This is the weather cover over the electronics of a robot snow blower, in use from +20 to -20 °C; 100 are needed a year, and no body-sized injection mould can be paid for. With the nose as datum, it rests on foam 2 mm thick when squeezed, over steel and aluminium ledges that reach at least 250 mm to either side and 950 mm back and slope up inward at 27° at the sides, 32° at the nose and 8° at the tail; ten M5 screws hold it, the outermost 26 and 933 mm back. A 134 mm turning neck comes through 245 mm back and a 52 mm mast foot 495 mm back, a 154 × 168 mm battery centred 791 mm back must lift out together with access to the fuses just ahead of it, parts beneath reach 399 mm above the ground, and a radar looks forward through the nose. On top the cover carries a fairing round neck and mast, held by five M4 screws, and the hinge of the hatch that shuts the battery opening, held by two; rubber wipers stuck to the cover close the gaps round neck and mast foot. The two 16 mm legs of a handle stand 3 mm back, 103 mm to either side.

A radar has to see through it, so the cover is plastic. At 100 a year and nearly a metre long, vacuum forming needs only a one-sided tool. I form 3 mm ASA, which stands sunlight and frost, and rout the edge and openings.

The edges are sloping facets that follow the ledges, so the sheet releases upward. The flat top lies at 403 mm, which leaves 1 mm over the highest parts beneath.

The openings are 138 mm for the neck and 56 mm for the mast foot, 2 mm clear all round. The battery bay is 164 × 208 mm; its extra length lies ahead of the pack, over the fuses.

Cold settles the screw holes. Against steel, ASA shrinks about 0.075 mm per metre and kelvin: 0.907 m × 40 K gives 2.7 mm, or 1.35 mm at each end. An 8 mm hole round an M5 screw allows 1.5 mm. Hollows run along both sides, and one is let into the nose.

CAD program (CadQuery, mm):

```python
"""Top cover."""

import cadquery as cq

SIDES = (1, -1)
TAIL_X, BODY_X, NOSE_X = 140, 250, 300  # half widths
SHOULDER_Y = 760
TAIL_Y = 950
NOSE_Z, RIM_Z, TOP_Z = 342, 360, 403
TOP_X, TOP_FRONT_Y, TOP_REAR_Y = 166, 98, 640  # the yellow plateau
EAVES = 2
CLEAR = {4: 4.5}  # ISO 273 clearance holes
COVER_T = 3
COVER_HOLE = 8
COVER_FRONT_Y, COVER_EAR_X = 5, 280
SCALLOP_Y, SCALLOP = 395, [(168, 225, 402), (178, 217, 382), (218, 260, 377)]  # top, foot and lip of each side's hollow: x, half length, z
NOTCH = [(82, 50, 373), (82, 86, 378), (100, 108, TOP_Z)]  # lip, foot and top of the hollow behind the handle
SADDLE_Y = (454, 580)
BAY_X, BAY_Y = 82, (672, 880)  # battery opening
HATCH_L = 262
HANDLE_X = 103
CHUTE_Y = 245
NECK_D = 134
MAST_Y = 495
FOOT_D = 52


def facet(a, b, c):
    normal = (cq.Vector(b) - cq.Vector(a)).cross(cq.Vector(c) - cq.Vector(a))
    return cq.Plane(origin=a, normal=normal if normal.z > 0 else -normal)


def on_facet(plane, x, y):
    """The seat over (x, y) on a facet of the top cover."""
    o, n = plane.origin, plane.zDir
    z = o.z - (n.x * (x - o.x) + n.y * (y - o.y)) / n.z
    return cq.Plane(origin=(x, y, z), normal=n)


RIM_X = BODY_X + EAVES
FRONT_FACET = facet((0, 0, NOSE_Z), (1, 0, NOSE_Z), (0, TOP_FRONT_Y, TOP_Z))
REAR_FACET = facet((0, TOP_REAR_Y, TOP_Z), (1, TOP_REAR_Y, TOP_Z), (0, TAIL_Y + EAVES, RIM_Z))
SIDE_FACET = {s: facet((s * RIM_X, 0, RIM_Z), (s * RIM_X, 1, RIM_Z), (s * TOP_X, 0, TOP_Z)) for s in SIDES}
QUARTER_FACET = {
    s: facet((s * TOP_X, TOP_REAR_Y, TOP_Z), (s * RIM_X, SHOULDER_Y, RIM_Z), (s * (TAIL_X + EAVES), TAIL_Y + EAVES, RIM_Z))
    for s in SIDES
}
FACETS = [cq.Plane(origin=(0, 0, TOP_Z)), FRONT_FACET, REAR_FACET, *SIDE_FACET.values(), *QUARTER_FACET.values()]
HOLLOWS = [[facet(a, b, (0, *b[1:])) for a, b in zip(NOTCH, NOTCH[1:])] + [facet(*[(s * x, y, z) for x, y, z in NOTCH]) for s in SIDES]]
for s in SIDES:
    ends = [[(s * x, SCALLOP_Y + end * half, z) for x, half, z in SCALLOP] for end in SIDES]
    HOLLOWS.append([facet(*ends[0]), facet(*ends[1]), facet(*ends[0][:2], ends[1][1]), facet(*ends[0][1:], ends[1][1])])
SLOPE = cq.Plane(REAR_FACET.origin, (1, 0, 0), REAR_FACET.zDir)

COVER_SCREWS = [
    on_facet(plane, s * x, y)
    for s in SIDES
    for plane, x, y in [
        (SIDE_FACET[s], 234, 75), (SIDE_FACET[s], 234, 210), (SIDE_FACET[s], 234, 500),
        (REAR_FACET, 89, 933), (FRONT_FACET, 140, 26),
    ]
]
SPINE_SCREWS = [(-68, 160), (68, 160)] + [(x, SADDLE_Y[1] - 9) for x in (-62, 0, 62)]
HINGE_SCREWS = [(-18, -7), (18, -7)]  # from the point under the hinge pin


def symmetric(half):
    return half + [(-p[0], *p[1:]) for p in reversed(half)]


def pad(z, points, height):
    """A prism over (x, y) or (x, y, corner radius)."""
    body = cq.Workplane("XY", origin=(0, 0, z)).polyline([p[:2] for p in points]).close().extrude(height)
    for x, y, radius in (p for p in points if len(p) == 3):
        body = body.edges(cq.selectors.NearestToPointSelector((x, y, z + height / 2))).fillet(radius)
    return body


def oblong(x0, x1, y0, y1, *radius):
    return [(x0, y0, *radius), (x1, y0, *radius), (x1, y1, *radius), (x0, y1, *radius)]


COVER_PLAN = symmetric([
    (HANDLE_X - 10, COVER_FRONT_Y), (HANDLE_X - 10, COVER_FRONT_Y + 9, 8), (HANDLE_X + 10, COVER_FRONT_Y + 9, 8),
    (HANDLE_X + 10, COVER_FRONT_Y), (COVER_EAR_X, COVER_FRONT_Y, 4), (COVER_EAR_X, 32, 6), (RIM_X, 62, 20),
    (RIM_X, SHOULDER_Y, 30), (TAIL_X + EAVES, TAIL_Y + EAVES, 8),
])
BAY = oblong(-BAY_X, BAY_X, *BAY_Y, 8)
DECK_HOLES = [((0, CHUTE_Y), NECK_D + 4), ((0, MAST_Y), FOOT_D + 4)]


def over(plane, below):
    """A block on top of the plane, when it is lowered so far."""
    return cq.Workplane(plane).workplane(offset=-below).box(3000, 3000, 1000, centered=(True, True, False))


def hollow(planes, below):
    """All that lies over these planes, when they are lowered so far."""
    body = pad(RIM_Z, oblong(-NOSE_X, NOSE_X, 0, SHOULDER_Y), TOP_Z - RIM_Z + 1)
    for plane in planes:
        body = body.intersect(over(plane, below))
    return body


def roof(below, plan, floor=NOSE_Z - 20):
    """All that lies within the plan and so far under the top cover's facets and hollows."""
    body = pad(floor, plan, TOP_Z - floor + 1)
    for plane in FACETS:
        body = body.cut(over(plane, below))
    for planes in HOLLOWS:
        body = body.cut(hollow(planes, below))
    return body


def holes(plane, points, d):
    return cq.Workplane(plane).pushPoints(points).circle(d / 2).extrude(-COVER_T)


part = roof(0, COVER_PLAN).cut(roof(COVER_T, oblong(-NOSE_X, NOSE_X, -10, TAIL_Y + 10)))
part = part.cut(pad(RIM_Z, BAY, TOP_Z - RIM_Z))
deck = cq.Plane(origin=(0, 0, TOP_Z))
for at, d in DECK_HOLES:
    part = part.cut(holes(deck, [at], d))
for seat in COVER_SCREWS:
    part = part.cut(holes(seat, [(0, 0)], COVER_HOLE))
part = part.cut(holes(deck, SPINE_SCREWS, CLEAR[4]))
part = part.cut(holes(SLOPE, [(x, HATCH_L + y) for x, y in HINGE_SCREWS], CLEAR[4]))

result = part
```
